Fifty capped tubes in a mixer are held down by a padded lid on two posts. This part is the lid's backbone. Datum: midway between the posts, at its underside; x along the line of the posts, mm.

- Sleeves, 25.1 across, pass through it at (±174, 0).
- Round each sleeve a 45 mm collar sits on top, with M4 threads at (±156, 0) and (±183, ±15.6).
- A foam pad, 300 x 172, hangs below on a 280 x 156 backing, centred.
- The caps push up with 100 N in all. The pad gives only about 0.8 mm under this, and the middle caps must stay held.
- Knobs begin at x ±205; fingers need room round them.
- The lid is raised by hand and swings about the left post. Its underside then passes 4.5 above the right post, less any sag.
- It is wiped with 70% ethanol.
- Annual quantity: 1,200.

Stiffness between the posts decides the thickness. As a beam of 174 x 5 mm over 348 mm, carrying 100 N spread along the pad, the plate bows about 0.5 mm. That is less than the pad's 0.8 mm, so the middle caps stay pressed. At 3 mm it would bow (5/3)³ = 4.6 times as much, 2.3 mm, nearly three times what the pad gives.

Aluminium 6061-T6 keeps the plate to about 0.84 kg for lifting and swinging. It is laser cut, countersunk and anodised.

The main area, 304 x 174 mm, covers the pad. Towards each post it tapers to a 44 mm wide tip at x ±198, just beyond the collar and 7 mm short of the knob. Corners are rounded to 12 mm, as hands reach for them.

The post holes are 25.5 mm, so the sleeves pass freely and the collars alone locate them. Six countersinks on the underside keep the M4 heads flush, because a standing head would use up the small gap above the right post.

The model, in FreeCAD:

```python
"""Top plate."""

from math import cos, radians, sin
import FreeCAD as App
import Part
from FreeCAD import Vector

POST_X = 174
POSTS = [(-POST_X, 0), (POST_X, 0)]
PLATE = (304, 174)
PLATE_T = 5
PLATE_TIP = 198
PLATE_TIP_W = 44
PLATE_TIP_R = 12
COLLAR_BORE = 25
COLLAR_SCREWS = [(18 * cos(radians(a)), 18 * sin(radians(a))) for a in (60, 180, 300)]
CLEAR = {3: 3.4, 4: 4.5, 5: 5.5, 6: 6.6, 8: 9}
SUNK_D = 9  # ISO 10642 M4
PLATE_SCREWS = [(side * (POST_X + x), y) for side in (-1, 1) for x, y in COLLAR_SCREWS]

x, y, tip = PLATE[0] / 2, PLATE[1] / 2, PLATE_TIP_W / 2
points = [(x, -y), (PLATE_TIP, -tip), (PLATE_TIP, tip), (x, y), (-x, y), (-PLATE_TIP, tip), (-PLATE_TIP, -tip), (-x, -y)]
outline = Part.makePolygon([Vector(*at, 0) for at in points + points[:1]])
plate = Part.Face(outline).extrude(Vector(0, 0, PLATE_T))
corners = [e for e in plate.Edges if abs(e.CenterOfMass.z - PLATE_T / 2) < 1e-6]
plate = plate.makeFillet(PLATE_TIP_R, corners)

holes = [Part.makeCylinder(COLLAR_BORE / 2 + 0.25, PLATE_T + 2, Vector(*at, -1)) for at in POSTS]
for at in PLATE_SCREWS:
    holes.append(Part.makeCylinder(CLEAR[4] / 2, PLATE_T + 2, Vector(*at, -1)))
    # 90 degree countersink, open at the underside
    holes.append(Part.makeCone(SUNK_D / 2, CLEAR[4] / 2, (SUNK_D - CLEAR[4]) / 2, Vector(*at, 0)))
for hole in holes:
    plate = plate.cut(hole)

result = plate
Part.show(result)
```
